Each downstroke of a tensioner's handle must turn a pinion, and each upstroke must leave it behind. This pawl, carried in the handle, makes the link. Places are from its 8 mm pin, along the handle.

- Pinion: 16 teeth, module 1.75, 12 mm wide, tips at 16.3 mm radius; axis 24 mm ahead and 8 mm below.
- Drive the pinion's rear side downward with 56 N m.
- Slot in the handle: 12.8 mm wide; the handle's top is 8 mm above the pin.
- Spring: 6 mm outside, 0.6 mm wire, pushing forward 7.5 mm below the pin. It is 18 mm long when engaged, from a seat 25 mm behind.
- A gloved thumb must be able to free the pinion, within 18° of turn.
- Number needed: 3,000 a year, for use in rain and grit.

The tip works at 13.8 mm from the pinion's axis, 2.5 mm deep in the tooth gap, so it carries 56 / 0.0138 = 4.1 kN. Using the full 12 mm of the pinion's width keeps the pressure on the pin at 4,100 / (8 x 12) = 43 MPa.

The driving face leans 24° from the pinion's radius. The load then passes some 4 mm from the pin, on the side that pulls the pawl in, and a light spring is enough. The ramp behind the tip lets it click over the teeth on the upstroke.

A tab rises 24 mm above the pin, 16 mm clear of the handle, where a glove finds it. Pushed forward by 18°, it takes the tip 1.2 mm clear of the pinion. A tail below carries a 4.2 mm spigot for the spring.

This outline with its spigot is investment cast in 42CrMo4, drilled to 8.2 mm and hardened. Its edges are rounded to 0.6 mm.

The model, in OpenSCAD:

```openscad
// Drive pawl.

$fn = 96;

GEAR_W = 12;
PAWL_PIN_D = 8;
PIN_PLAY = 0.2;
CORNER_R = 0.6;
PAWL_TIP_R = 13.8;
PAWL_TIP = -4.7;
PAWL_HEEL = 7;
PAWL_ARM = 7.5;
PAWL_SPRING = [6, 0.6, 18];
PAWL_PIN = [24, 8];

FILLET_STEPS = 8;
eps = 0.01;

function polar(r, angle, about = [0, 0]) = about + r * [cos(angle), sin(angle)];

function centre(c) = [c[0], c[1]];
function radius(c) = len(c) > 2 ? c[2] : 0;

// Direction from the centre of a to the point where the belt leaves it for b.
function leave(a, b) =
    let (run = centre(b) - centre(a))
    atan2(run[1], run[0]) + asin((radius(a) - radius(b)) / norm(run)) - 90;

// The points of a belt run anticlockwise round circles [x, y, radius]: a negative radius is hollow, none a corner.
function outline(circles) =
    let (n = len(circles))
    [
        for (i = [0 : n - 1])
            let (
                c = circles[i],
                start = leave(circles[(i + n - 1) % n], c),
                end = leave(c, circles[(i + 1) % n]),
                turn = (end - start + 900) % 360 - 180,
                steps = radius(c) == 0 ? 0 : max(1, ceil(abs(turn) * $fn / 360))
            )
            for (k = [0 : steps])
                polar(radius(c), start + turn * k / max(1, steps), centre(c))
    ];

// A pawl's point in a tooth gap of the wheel at centre: the end of its ramp, its tip, the end of its face.
function beak(centre, r, angle, hand) =
    let (tip = polar(r, angle, centre))
    [polar(5.5, angle - hand * 57, tip), tip, polar(3.3, angle + hand * 24, tip)];

function left_normal(a, b) = [a[1] - b[1], b[0] - a[0]] / norm(b - a);

// The profile moved inwards by d, with mitred corners.
function inset(profile, d) =
    let (n = len(profile))
    [
        for (i = [0 : n - 1])
            let (
                p = profile[i],
                u = left_normal(profile[(i + n - 1) % n], p),
                v = left_normal(p, profile[(i + 1) % n])
            )
            p + d * (u + v) / (1 + u * v)
    ];

// Extrudes an anticlockwise profile, centred on z = 0, with its top and bottom edges filleted.
module filleted_extrude(profile, width, edge) {
    n = len(profile);
    quarter = [for (k = [0 : FILLET_STEPS]) 90 * k / FILLET_STEPS];
    // each level is [inset, z]
    levels = concat(
        [for (a = quarter) [edge * (1 - sin(a)), -width / 2 + edge * (1 - cos(a))]],
        [for (a = quarter) [edge * (1 - cos(a)), width / 2 - edge * (1 - sin(a))]]
    );
    top = (len(levels) - 1) * n;

    polyhedron(
        points = [
            for (level = levels)
                for (p = inset(profile, level[0])) [p[0], p[1], level[1]]
        ],
        faces = concat(
            [[for (i = [0 : n - 1]) i]],
            [[for (i = [n - 1 : -1 : 0]) top + i]],
            [
                for (k = [0 : len(levels) - 2])
                    for (i = [0 : n - 1])
                        let (j = (i + 1) % n)
                        [k * n + i, (k + 1) * n + i, (k + 1) * n + j, k * n + j]
            ]
        ),
        convexity = 6
    );
}

module pawl_casting(profile, width, heel, arm, spring, edge) {
    filleted_extrude(profile, width, edge);
    // spigot for the spring
    translate([heel - 2, -arm, 0])
        rotate([0, 90, 0])
            cylinder(r = spring[0] / 2 - spring[1] - 0.3, h = 4);
}

module drive_pawl_casting() {
    profile = outline(concat(
        beak(-PAWL_PIN, PAWL_TIP_R, PAWL_TIP, -1),
        [
            [PAWL_HEEL - 1, -PAWL_ARM - 2, 1],
            [0, 0, PAWL_HEEL],
            [8, 15, -8.2],
            [-2, 22, 2],
            [-5.3, 22, 2],
            [0, 0, PAWL_HEEL]
        ]
    ));
    pawl_casting(profile, GEAR_W, PAWL_HEEL, PAWL_ARM, PAWL_SPRING, CORNER_R);
}

difference() {
    drive_pawl_casting();
    cylinder(d = PAWL_PIN_D + PIN_PLAY, h = GEAR_W + 2 * eps, center = true);
}
```
